- Covers two service openings in the side panel of a driverless truck, through which a fitter reaches hoses and cables.
- Datum: the lower front corner of the lower opening; x aft, z up.
- Lower opening: 225 long, 185 high. Upper opening: the same length, from z = 260 to 455. Between them the 3 mm panel is whole.
- Behind the panel lies a thick frame plate with a window of its own; the band between the openings can be reached from the rear before the panel is fitted.
- The panel carries two M6 clinch nuts on its back, at x = −25 and x = 226, both at z = 222. A hole of 14 in the frame plate clears the front one; the rear one lies in the window.
- The next cover begins at x = 505, and a rubber buffer ends at x = −288.
- No load but its own weight and a passing hand.
- Splashes and damp air. Opened several times a year.
- 80 a year.

One sheet over both openings is quicker to take off than two lids, and the band between them gives it a place to be fixed. It is 2 mm S235, 415 × 525, which weighs 3.4 kg, light enough to hold in one hand while the screws go in.

Below, above and behind, it overlaps the openings by 30 to 35 mm, so splashes run past the gap. At the front it reaches 160 past them.

Two M6 screws hold it, both at the height of the band. They are 251 apart, one just ahead of the openings and one at their rear edge, so the sheet can't turn. With only two, it is off in a minute.

The sheet stays flat, with no folds. Laser cutting makes outline and holes in one pass, the corners are rounded to 12 for the hand, and powder coating follows.

CAD program (CadQuery, mm):

```python
"""Hatch, sketched in the brief's x and z, but with the brief's datum at (400, 150)."""

import cadquery as cq

HATCH, HATCH_T = (240, 115, 655, 640), 2
HATCH_SCREWS = [(375, 372), (626, 372)]
CLEAR = {3: 3.4, 4: 4.5, 5: 5.5, 6: 6.6, 8: 9, 10: 11, 12: 13.5, 14: 15.5, 16: 17.5, 20: 22}


def panel(u0, v0, u1, v1, t, r):
    """A rounded plate between two corners."""
    return (
        cq.Workplane("XY")
        .center((u0 + u1) / 2, (v0 + v1) / 2)
        .rect(abs(u1 - u0), abs(v1 - v0))
        .extrude(t)
        .edges("|Z")
        .fillet(r)
    )


screw_holes = cq.Workplane("XY").pushPoints(HATCH_SCREWS).circle(CLEAR[6] / 2).extrude(HATCH_T)

result = panel(*HATCH, HATCH_T, 12).cut(screw_holes)
```
